Design the frame of a microscope objective, 10,000 a year. Its shoulder seats on a nosepiece with an M25 x 0.75 port, 5 mm deep. That shoulder is the datum, forward positive, and is recut after assembly, to end within 0.08 mm of its place. Inside, an M22 x 0.5 retainer, 4 mm long with its front face at 1.1 mm, presses brass cells of 17.995 mm forward with 160 N. The first cell's collar must stop at 41.1 mm while its 16.4 mm neck passes on. A 17.8 mm cell centred at 28.1 mm is tapped sideways by a 1 mm pin from four sides, then cemented. Outside, a sleeve stops at 0.7 mm. Its bore is 24.3 mm up to 4.6 mm, M22 x 0.5 up to 10.6 mm, then 21.5 mm, and 20.5 mm from 39.0 to 43.0 mm, where it closes. Use is at 0 to 40 °C.

The frame has to hold the cells on the axis of the mounting thread and stay tight on them from 0 to 40 °C. Brass C360 expands with the brass cells and cuts fine threads cleanly. I turn it from tube, with the 18 mm H6 bore, the flange seat and the mounting thread in one chucking.

- The flange is 1.5 mm thick and open to 16.9 mm, so the neck clears it by 0.25 mm all round.
- The mounting thread is 4.9 mm long, which leaves 0.1 mm of the port's depth for the recut shoulder and the length tolerance.
- The retainer's thread runs 0.8 mm past its front face, so it tightens on the cells and not on the thread's end.
- The front tube is 20.4 mm outside, 0.05 mm clear of the sleeve's guide on each side.
- Four 3 mm holes admit the pin and then the cement. They are drilled before boring, which takes off their burrs. They leave 58 mm² of wall, so 160 N gives 2.8 MPa.

The model, in OpenSCAD:

```openscad
// Barrel. Origin in the rear face, 4.9 mm behind the shoulder; Z points forward.

$fn = 96;

BREAK = 0.2;  // broken edges
RELIEF = 1.2;  // width of every thread relief
FINE_D = 22;
LEAD_IN = 0.4;  // its chamfer
FINE_RELIEF_D = 21.2;  // its relief outside
FINE_RECESS_D = 22.2;  // its relief inside
MOUNT_D = 24.9;
MOUNT_L = 4.9;
PILOT_D = 23.8;
PILOT_L = 0.4;
MOUNT_CHAMFER = 0.3;
RIM_D = 26.8;
RIM_T = 0.7;
REGISTER_L = 3.5;
SLEEVE_THREAD_L = 6;
RETAINER_THREAD_L = 6.8;
BARREL_L = 47.5;
BARREL_CHAMFER = 0.5;
BORE_D = 18;
FLANGE_BORE = 16.9;  // the flange clears the corner radius at the first cell's collar
FLANGE_T = 1.5;
CENTRING_D = 3;
CENTRING_COUNT = 4;
MOUTH_D = 24.3;
GUIDE_D = 20.5;
GUIDE_PLAY = 0.1;
MOUTH_PLAY = 0.4;
COLLAR_L = 8;
MIDDLE_L = 10;
SLEEVE_Z = MOUNT_L + RIM_T;
REGISTER_TOP = SLEEVE_Z + REGISTER_L;
THREAD_TOP = REGISTER_TOP + SLEEVE_THREAD_L;
BORE_Z = RETAINER_THREAD_L + RELIEF;
FLANGE_Z = BARREL_L - FLANGE_T;
NOSE_Z = FLANGE_Z - COLLAR_L;
MIDDLE_Z = NOSE_Z - MIDDLE_L;
CENTRING_Z = MIDDLE_Z + MIDDLE_L / 2;
BARREL_D = GUIDE_D - GUIDE_PLAY;
REGISTER_D = MOUTH_D - MOUTH_PLAY;

relief_z = MOUNT_L - RELIEF;

// Half section of a round piece, from [diameter, height] corners.
module section(corners) {
    polygon([for (c = corners) [c[0] / 2, c[1]]]);
}

module barrel() {
    difference() {
        rotate_extrude()
            section([
                // Pilot, mounting thread, its relief and the rim
                [PILOT_D - 2 * BREAK, 0],
                [PILOT_D, BREAK],
                [PILOT_D, PILOT_L],
                [MOUNT_D, PILOT_L + MOUNT_CHAMFER],
                [MOUNT_D, relief_z],
                [PILOT_D, relief_z],
                [PILOT_D, MOUNT_L],
                [RIM_D - 2 * BREAK, MOUNT_L],
                [RIM_D, MOUNT_L + BREAK],
                [RIM_D, SLEEVE_Z],
                // Register, relief, sleeve thread and tube
                [REGISTER_D, SLEEVE_Z],
                [REGISTER_D, REGISTER_TOP - BREAK],
                [REGISTER_D - 2 * BREAK, REGISTER_TOP],
                [FINE_RELIEF_D, REGISTER_TOP],
                [FINE_RELIEF_D, REGISTER_TOP + RELIEF],
                [FINE_D, REGISTER_TOP + RELIEF],
                [FINE_D, THREAD_TOP - LEAD_IN],
                [FINE_D - 2 * LEAD_IN, THREAD_TOP],
                [BARREL_D, THREAD_TOP],
                [BARREL_D, BARREL_L - BARREL_CHAMFER],
                [BARREL_D - 2 * BARREL_CHAMFER, BARREL_L],
                // Flange, cell bore, relief and retainer thread, from the top down
                [FLANGE_BORE, BARREL_L],
                [FLANGE_BORE, FLANGE_Z],
                [BORE_D, FLANGE_Z],
                [BORE_D, BORE_Z + LEAD_IN],
                [BORE_D + 2 * LEAD_IN, BORE_Z],
                [FINE_RECESS_D, BORE_Z],
                [FINE_RECESS_D, RETAINER_THREAD_L],
                [FINE_D, RETAINER_THREAD_L],
                [FINE_D, 0]
            ]);

        // Centring holes
        for (i = [0 : CENTRING_COUNT - 1])
            rotate([0, 0, i * 360 / CENTRING_COUNT])
                translate([BARREL_D / 2, 0, CENTRING_Z])
                    rotate([0, 90, 0])
                        cylinder(d = CENTRING_D, h = BARREL_D - FLANGE_BORE, center = true);
    }
}

barrel();
```
